Current from a sliding contact plunger has to reach a braid outside the plunger's holder. The plunger has a flat round seat, 12.5 mm across and 5 mm from its axis; the holder's outer face is 18 mm from the same axis, with a window 13 mm wide between the two. An M6 bolt clamps the braid's lug, this part and the plunger together. The part moves up and down the window with the plunger, 8 mm in all, and must not touch its sides. It carries 300 A continuously and 500 A at 35 % duty. The yearly need is 200.

A plain tube round the bolt does this job: the bolt clamps, and the tube's end faces carry the current. I turn it from C360 brass bar and part it off in one set-up.

The outside is 12 mm. That drops into the 12.5 mm seat and leaves 0.5 mm on each side of the window. The bore is 6.6 mm for the M6 bolt. The length is 15 mm, from the seat at 5 mm to 20 mm from the axis, so the lug runs 2 mm clear of the holder's face.

The ring of brass left is 79 mm². At 300 A that is 3.8 A/mm², and 6.3 A/mm² at 500 A. Over 15 mm of brass the resistance is about 13 µΩ, so even 500 A makes only about 3 W. Tumbling takes off the burrs that would spoil the end contacts.

CAD program (FreeCAD, mm):

```python
"""Braid sleeve. Carries the current from the plunger, through the holder's window, to the braid."""

import FreeCAD as App
import Part
from FreeCAD import Vector

CLEAR = {3: 3.4, 4: 4.5, 5: 5.5, 6: 6.6, 8: 9, 10: 11}
SLEEVE_D = 12
SLEEVE_L = 15


def boss(d, z0, z1):
    return Part.makeCylinder(d / 2, abs(z1 - z0), Vector(0, 0, min(z0, z1)))


def bore(part, d, z0, z1):
    return part.cut(boss(d, z0, z1))


part = boss(SLEEVE_D, 0, SLEEVE_L)
part = bore(part, CLEAR[6], 0, SLEEVE_L)

result = part
Part.show(result)
```
